Needed: the part that closes a brushless motor's housing, carries the rear bearing and faces the brake. Stations run outward from the housing's end face.

- Housing: 85 mm bore, 112 mm outside. M4 threads for this part at radius 49 (90°, 205°, 335°).
- Bearing 17 × 35 × 10 from −3 to 7. It must float along the axis against a wave washer that gives 60 N when pressed to 1.7 mm.
- Brake: 4 N m, 87 mm across, with a 60 mm lined disc that rubs directly on this part at station 10. It is held by three M4 screws on a 72 mm circle, from 90°.
- A cover, 107 mm inside, surrounds the brake. Its four M4 screws, on a 102 mm circle from 45°, pass through into the housing.
- The cover must come off without freeing the bearing.
- 120 a year.

The brake lining rubs on this part, so it is steel C45 and not aluminium, which would wear. It is turned in two chuckings. The first cuts the 84.98 mm spigot and the bearing seat together, so that the shaft runs true to the housing; the second faces the friction side.

The plate is 10 mm thick and 112 mm across, like the housing. The seat is 35.02 mm, loose enough for the bearing to slide. It runs 1.7 mm past the bearing to take the wave washer, and a 1.3 mm lip round a 28 mm bore holds the washer in.

Three clearance holes at radius 49 take the shield's own screws. Their heads fit between the 87 mm brake and the 107 mm cover, so the shield stays fast when the cover's four screws come out. The brake's threads go right through 13 mm of steel, plate and spigot together.

The part in CadQuery (millimetres):

```python
"""End shield. z runs outward along the motor's axis; the housing's end face, station 0 of the brief, lies at z = 114."""

from math import cos, radians, sin
import cadquery as cq

FREE = {3: 3.4, 4: 4.5, 5: 5.5, 6: 6.6, 8: 9, 10: 11}  # ISO 273 clearance holes


def polar(radius, angle):
    return radius * cos(radians(angle)), radius * sin(radians(angle))


def bolt_circle(diameter, count, start=0):
    return [polar(diameter / 2, start + k * 360 / count) for k in range(count)]


MOTOR_BEARING = (17, 35, 10)
MOTOR_SEAT = MOTOR_BEARING[1] + 0.02  # H7: only the inner rings are pressed, and the bearings have C3 clearance
HOUSING_D = 112
HOUSING_END = 114
MOTOR_BEARING_AT = (57, 111)
STATOR_D = 85
SHIELD_T, SHIELD_SCREWS = 10, [polar(49, a) for a in (90, 205, 335)]  # the end shield's own screws fit one way only; their heads lie between brake and cover
BRAKE_AT = HOUSING_END + SHIELD_T
BRAKE_SCREWS = bolt_circle(72, 3, 90)
COVER_SCREWS = bolt_circle(102, 4, 45)
WAVE, WAVE_H = (29, 34.6, 0.4), 1.7  # the wave washer behind the floating bearing: 3.8 high when free, 60 N as fitted
WAVE_AT = MOTOR_BEARING_AT[1] + MOTOR_BEARING[2]
END_SHIELD = [(MOTOR_SEAT, MOTOR_BEARING_AT[1]), (STATOR_D - 0.02, MOTOR_BEARING_AT[1]), (STATOR_D - 0.02, HOUSING_END), (HOUSING_D, HOUSING_END), (HOUSING_D, BRAKE_AT),
              (WAVE[0] - 1, BRAKE_AT), (WAVE[0] - 1, WAVE_AT + WAVE_H), (MOTOR_SEAT, WAVE_AT + WAVE_H)]  # (diameter, z)

shield = (  # its outer face is the brake's friction face
    cq.Workplane("XZ")
    .polyline([(d / 2, z) for d, z in END_SHIELD])
    .close()
    .revolve(360, (0, 0, 0), (0, 1, 0))
)
shield = shield.faces("<Z").edges().chamfer(0.5)
shield = shield.edges(cq.selectors.RadiusNthSelector(-1)).chamfer(0.5)
shield = shield.faces(">Z").edges(cq.selectors.RadiusNthSelector(0)).chamfer(0.3)

# Threads are drawn at their major diameter.
shield = (
    shield.faces(">Z")
    .workplane(origin=(0, 0, BRAKE_AT))
    .pushPoints(SHIELD_SCREWS + COVER_SCREWS)
    .hole(FREE[4])
    .faces(">Z")
    .workplane(origin=(0, 0, BRAKE_AT))
    .pushPoints(BRAKE_SCREWS)
    .hole(4)
)

result = shield
```
